- Front cross member under the floor of a 110 kg wheeled instrument. It ties the wheel axle to the floor.
- Datum: x from the middle, y from the front face rearward, z from the ground.
- Floor: 3 mm plate, underside at z 152, edges at x ±158.5.
- Axle: 22 mm bar right across, centre at y 52, z 100. It sits in a 3 mm plate at each end of the beam; the plates' outer faces are flush with the floor's edges.
- Two lengthwise bearers, 25 mm wide at x ±118 and z 127 to 152, butt against its rear face at y 67.
- Load: 130 kg, of which 20 kg are goods at a front corner. Nose down on a 10° slope, the wheel below them, centred at x ±200, carries about 600 N, which enters through the end plates.
- Indoors, rolled over 10 mm sills. 600 a year.

The beam has to bridge from the floor down to an axle 52 mm lower, and the axle runs its full length. A box section can hang from the floor with the axle inside it. I take 70 x 30 x 3 mm tube in S235, sawn to length and welded.

The axle sets the section. Its underside lies 63 mm below the floor, and 70 mm of height leaves 4 mm between it and the lower wall. A 60 mm box would have that wall in the axle's path. The 24 mm inside width leaves 1 mm on each side of the bar.

Strength is no issue. 600 N acting 82 mm outside a bearer's middle gives 49 N m, or about 5 MPa.

The length is 311 mm, so that with both 3 mm end plates it matches the 317 mm floor. Those plates close the tube, so a 4 mm hole in the middle of the underside lets air out during welding and stoving. The beam is powder coated with the finished frame.

The part in OpenSCAD (millimetres):

```openscad
// Axle beam. The origin is the middle of the tube, which lies at y 52, z 117 from the brief's datum.

$fn = 96;

HALF = 160;
INSET = 1.5;
FRAME_HALF = HALF - INSET;
BEAM_W = 70;
BEAM_H = 30;
BEAM_WALL = 3;
END_T = 3;
VENT_D = 4;
eps = 0.01;

module centred(w, h, r) {
    offset(r = r)
        square([w - 2 * r, h - 2 * r], center = true);
}

// A rounded tube along x, w wide in y and h high in z.
module box_section(w, h, wall, start, end) {
    translate([start, 0, 0])
        rotate([90, 0, 90])
            linear_extrude(height = end - start)
                difference() {
                    centred(w, h, 1.5 * wall);
                    centred(w - 2 * wall, h - 2 * wall, wall / 2);
                }
}

difference() {
    box_section(BEAM_H, BEAM_W, BEAM_WALL, END_T - FRAME_HALF, FRAME_HALF - END_T);

    // lets the air out in welding and stoving
    translate([0, 0, -BEAM_W / 2 - eps])
        cylinder(d = VENT_D, h = BEAM_WALL + 2 * eps);
}
```
